A quadcopter's camera gimbal hangs from this part, 100 of which are needed yearly. Its datum is the roll axis where it meets the rear face of the roll motor: the motor is 46 mm across, extends 22 mm forward, and has four M2.5 threads on 18 mm sideways by 10 mm upward and a hollow 7 mm shaft for the camera's leads. Overhead, the underside of a carrier plate lies 99.5 mm above the axis, with M3 screws 14 mm either side, 23 and 46 mm forward. The motor turns a yoke beam 20 mm high, whose ends sweep an 85 mm radius, and this part must hold two 6 mm pins, tapped M3 lengthwise and screwed on from behind, that stop it at 48° each way. The moving head weighs 0.7 kg, up to 103 mm forward, and feels twice gravity at full thrust; leads come down behind, and one must get through to the motor.

One strip of sheet, bent once, joins a vertical motor face to a horizontal carrier. It is 3 mm 5052-H32, which bends without cracking at an 8 mm inner radius, laser-cut and anodised.

The foot runs forward over the head, with 11 mm above the yoke's sweep, and has four tapped M3 holes.

The stop pins sit 15.5 mm either side and 36.6 mm up. At 48° a pin's centre is then 36.6 cos 48° − 15.5 sin 48° = 13 mm from the beam's middle line, which is half the beam plus half the pin.

A pointed window above the motor lets its lead through from behind, and a 9 mm hole on the axis takes the bush for the camera's leads. A slot and two 5 mm holes lie higher up.

The weakest section is beside the window, where 19 mm of the 41 mm width remains. There, 14 N x 103 mm makes about 51 MPa.

CAD program (CadQuery, mm):

```python
"""Gimbal post. x and z about the roll axis; y = 0 is the face that the motor stands on."""

import math
import cadquery as cq

ARM_Z = 418  # arm axes, and the parting of the shell
CLEAR = {2: 2.4, 2.2: 2.6, 2.5: 2.9, 3: 3.4, 4: 4.5}  # clearance holes, ISO 273
FLANK = [(116, -87), (133, -87), (160, -47), (165, 17.5), (131, 38), (124, 38)]
BELLY_Z = ARM_Z + FLANK[0][1]
PLATE = 1.5
FRAME_T = 2.5
FRAME_Z = BELLY_Z - FRAME_T
MOUNT_LIFT = 3
DAMPER_GAP = 10
BAR_Z = FRAME_Z - MOUNT_LIFT - PLATE
HANGER_Z = BAR_Z - DAMPER_GAP - PLATE
GIMBAL_AT = (0, -20, 213)  # where roll and pitch cross
ROLL_END = 48
ROLL_STOP_X = 15.5
ROLL_STOP_D = 6
GIMBAL_MOTOR_H = 22
GIMBAL_HOLES = (18, 10)  # M2.5 at both faces
BUSH_D = 9
YOKE_H = 20
BEAM_Y = 65
BEAM_T = 16
YOKE_BACK = BEAM_Y + BEAM_T
STEM_W, STEM_T, STEM_BEND, STEM_FOOT_Y, STEM_DROP = 41, 3, 8, 30, 20
STEM_Y = GIMBAL_AT[1] + YOKE_BACK + GIMBAL_MOTOR_H  # front face of the gimbal's post
STEM_SCREWS = [(x, y) for x in (-14, 14) for y in (37, 60)]
STEM_WINDOW, STEM_SLOT, STEM_HOLES = [(-11, 26), (11, 26), (11, 33), (0, 44), (-11, 33)], (12, 4, 50), (7, 57, 5)


def polar(radius, angle):
    return radius * math.cos(math.radians(angle)), radius * math.sin(math.radians(angle))


def corners(x, y):
    return [(i * x, j * y) for i in (-1, 1) for j in (-1, 1)]


ROLL_STOP_Z = (YOKE_H / 2 + ROLL_STOP_D / 2 + polar(ROLL_STOP_X, ROLL_END)[1]) / math.cos(math.radians(ROLL_END))
ROLL_STOPS = [(-ROLL_STOP_X, ROLL_STOP_Z), (ROLL_STOP_X, ROLL_STOP_Z)]
GIMBAL_SCREWS = corners(GIMBAL_HOLES[0] / 2, GIMBAL_HOLES[1] / 2)

top, foot = HANGER_Z - GIMBAL_AT[2], STEM_FOOT_Y - STEM_Y
side = [(0, -STEM_DROP), (STEM_T, -STEM_DROP), (STEM_T, top), (foot, top), (foot, top - STEM_T), (0, top - STEM_T)]
post = (
    cq.Workplane("YZ")
    .polyline(side)
    .close()
    .extrude(STEM_W / 2, both=True)
    .edges(cq.selectors.NearestToPointSelector((0, 0, top - STEM_T)))
    .fillet(STEM_BEND)
    .edges(cq.selectors.NearestToPointSelector((0, STEM_T, top)))
    .fillet(STEM_BEND + STEM_T)
)
post = post.edges("|Y").edges("<Z").fillet(16)
post = post.edges("|Z").edges("<Y").fillet(4)

window = cq.Sketch().polygon(STEM_WINDOW + STEM_WINDOW[:1]).vertices().fillet(3)
post = (
    post.copyWorkplane(cq.Workplane("XZ"))
    .placeSketch(window)
    .cutBlind(-STEM_T)
    .pushPoints([(0, STEM_SLOT[2])])
    .slot2D(*STEM_SLOT[:2])
    .cutBlind(-STEM_T)
    .pushPoints([(-STEM_HOLES[0], STEM_HOLES[1]), STEM_HOLES[:2]])
    .circle(STEM_HOLES[2] / 2)
    .cutBlind(-STEM_T)
    .pushPoints([(0, 0)])
    .circle(BUSH_D / 2)
    .cutBlind(-STEM_T)
    .pushPoints(GIMBAL_SCREWS)
    .circle(CLEAR[2.5] / 2)
    .cutBlind(-STEM_T)
    .pushPoints(ROLL_STOPS)
    .circle(CLEAR[3] / 2)
    .cutBlind(-STEM_T)
)
post = (
    post.copyWorkplane(cq.Workplane("XY", origin=(0, -STEM_Y, top)))
    .pushPoints(STEM_SCREWS)
    .circle(3 / 2)  # M3
    .cutBlind(-STEM_T)
)

result = post
```
